- Turns a gearmotor's rotation into the pull that tips a parcel tray. 3,000 a year.
- Datum: shaft axis and gearbox face, s outward, mm.
- Gearbox: shaft 12 diameter, ending at s = 20, with a 4 mm key standing 1.5 proud over s = 8.5 to 18.5; screw heads reach s = 5.2. Torque 7 N m.
- Rod: ball end 9 wide, bore 6, centred at s = 27.5 and 27 from the axis, in an eye 18 across. Its shank is 10 thick, with a hexagon 12.7 over corners at 25 to 30 from the ball's centre. It turns on a shoulder screw 6 x 20, M5, put in from the outboard side. Pull 320 N. At full tilt the rod's centreline passes 7.3 from the axis.
- Outboard support: a 6800 bearing (10 x 19 x 5) on a fixed journal, at s = 35.3 to 40.3.
- Travel: 146°, from 6° below horizontal (tray level) up and over.
- Two fixed rubber stops, 12.6 across, tops 13 below the axis: one 19 to the side away from the rod, s = 27.5, to meet 6° past full tilt; one 25 to the rod's side, s = 15, to meet just past level.

At full tilt the rod crosses where a straight shaft would run, so the crank must be open in the middle. I make it a fork 31 mm thick: a keyed hub on the gearbox's shaft, a 13.6 mm slot, and a 6 mm outer cheek that seats the bearing. Held on one side only, the 320 N rod would put 8.8 N m of bending on the gearbox.

Lands in the slot leave 9.2 mm for the 9 mm ball and guide it. A tail bridges the two cheeks, and its flat flank lands on the full-tilt stop.

C45 suits the key: 7 N m at 6 mm radius presses on 6 x 1.5 mm of straight flank with about 130 MPa. Outline, slot, bore and bearing seat are milled in one set-up, which keeps the bore and the seat in line. The keyway is broached, and an M5 set screw holds the hub in place.

The part in build123d (millimetres):

```python
"""Crank. z = 0 is the outer cheek's outside face, at s = 40.3, and z runs toward the gearbox (s = 40.3 - z); the crank pin lies on +x."""

import math
from build123d import *

LEAD_IN = 0.5
KEY_W = 4
KEY_HUB = 1.8
HINGE_X = 155
HINGE_Z = 75
TILT_STOP = 71
LEVER_L, LEVER_ANGLE = 45, -80
CRANK_X, CRANK_Z, CRANK_R, ROD_L = 15, 90, 27, 133.5
CRANK_T, CRANK_HUB_R, CRANK_EYE_R, CRANK_TAIL_L, CRANK_TAIL_R = 31, 13, 8, 22, 5
FORK_CHEEK, FORK_W, FORK_FLOOR = 6, 13.6, 10  # the crank's fork: outer cheek, slot, the slot's floor from the axis
FORK_LAND = 2.2
FORK_LAND_R = 5
FORK_BLEND_R = 31.5
OUTBOARD_D = 19
OUTBOARD_W = 5
OUTBOARD_RELIEF_D = 17
OUTBOARD_SEAT_D = OUTBOARD_D - 0.02  # N7
TILT_SHAFT_D = 12
ROD_D = 6


def polar(radius, degrees, about=(0, 0)):
    return about[0] + radius * math.cos(math.radians(degrees)), about[1] + radius * math.sin(math.radians(degrees))


UP = (Align.CENTER, Align.CENTER, Align.MIN)


def crank_angle(tilt):
    """The crank's angle up from the horizontal on the rod's side when the tray is tipped so far."""
    x, z = polar(LEVER_L, LEVER_ANGLE - tilt, (HINGE_X - CRANK_X, HINGE_Z - CRANK_Z))
    reach = math.hypot(x, z)
    return math.degrees(math.atan2(z, x) + math.acos((reach**2 + CRANK_R**2 - ROD_L**2) / (2 * reach * CRANK_R)))


CRANK_FLANK = 270 - crank_angle(TILT_STOP)  # where the flank looks that lands flat on the stop, 14 degrees short of dead centre
SET_SCREW = Rot(0, 0, CRANK_FLANK) * Location((0, 0, CRANK_T - 6), (0, 90, 0))


def crank_outline():
    """Hub, eye and tail of the crank, joined by their tangents."""
    tail = polar(CRANK_TAIL_L, CRANK_FLANK - 90, polar(CRANK_HUB_R - CRANK_TAIL_R, CRANK_FLANK))
    rounds = [((0, 0), CRANK_HUB_R), ((CRANK_R, 0), CRANK_EYE_R), (tail, CRANK_TAIL_R)]
    pairs = list(zip(rounds, rounds[1:] + rounds[:1]))
    flanks = [math.degrees(math.atan2(b[1] - a[1], b[0] - a[0]) - math.acos((ra - rb) / math.dist(a, b))) for (a, ra), (b, rb) in pairs]
    edges = []
    for ((a, ra), (b, rb)), before, flank in zip(pairs, flanks[-1:] + flanks, flanks):
        arc = [polar(ra, before + (flank - before) % 360 * k / 2, a) for k in range(3)]
        edges += [Edge.make_three_point_arc(*arc), Edge.make_line(arc[2], polar(rb, flank, b))]
    return Face(Wire(edges))


def fork_room():
    """The slot of the crank's fork beside its lands, which run out into the floor."""
    drop = FORK_BLEND_R - FORK_FLOOR
    run = math.sqrt((FORK_BLEND_R + FORK_LAND_R) ** 2 - drop**2)
    angle = math.degrees(math.atan2(drop, run))
    left, right = (polar(FORK_LAND_R, a, (CRANK_R, 0)) for a in (180 + angle, -angle))
    with BuildSketch() as room:
        with BuildLine():
            RadiusArc((CRANK_R - run, FORK_FLOOR), left, FORK_BLEND_R)
            RadiusArc(left, right, -FORK_LAND_R)
            RadiusArc(right, (CRANK_R + run, FORK_FLOOR), FORK_BLEND_R)
            Polyline((CRANK_R + run, FORK_FLOOR), (CRANK_R + run, -CRANK_R), (-CRANK_R, -CRANK_R), (-CRANK_R, FORK_FLOOR), (CRANK_R - run, FORK_FLOOR))
        make_face()
    return room.sketch


with BuildPart() as crank:
    extrude(crank_outline(), CRANK_T)
    Cylinder(TILT_SHAFT_D / 2, CRANK_T, align=UP, mode=Mode.SUBTRACT)
    Cylinder(OUTBOARD_RELIEF_D / 2, FORK_CHEEK, align=UP, mode=Mode.SUBTRACT)
    Cylinder(OUTBOARD_SEAT_D / 2, OUTBOARD_W, align=UP, mode=Mode.SUBTRACT)
    ends = crank.faces().sort_by(Axis.Z)
    chamfer([face.inner_wires()[0].edge() for face in (ends[0], ends[-1])], LEAD_IN)
    extrude(Pos(0, 0, FORK_CHEEK) * fork_room(), FORK_W, dir=(0, 0, 1), mode=Mode.SUBTRACT)  # the push rod sweeps through this slot
    with Locations((0, FORK_FLOOR, FORK_CHEEK + FORK_LAND)):
        Box(4 * CRANK_R, CRANK_R, FORK_W - 2 * FORK_LAND, align=(Align.CENTER, Align.MAX, Align.MIN), mode=Mode.SUBTRACT)
    Box(TILT_SHAFT_D / 2 + KEY_HUB, KEY_W, CRANK_T, align=(Align.MIN, Align.CENTER, Align.MIN), mode=Mode.SUBTRACT)
    with Locations((CRANK_R, 0)):  # the crank pin's shoulder, and its M5
        Cylinder(ROD_D / 2, FORK_CHEEK + FORK_LAND, align=UP, mode=Mode.SUBTRACT)
        Cylinder(2.5, CRANK_T, align=UP, mode=Mode.SUBTRACT)
    with Locations(SET_SCREW):  # M5
        Cylinder(2.5, 2 * CRANK_HUB_R, align=UP, mode=Mode.SUBTRACT)

result = crank.part
```
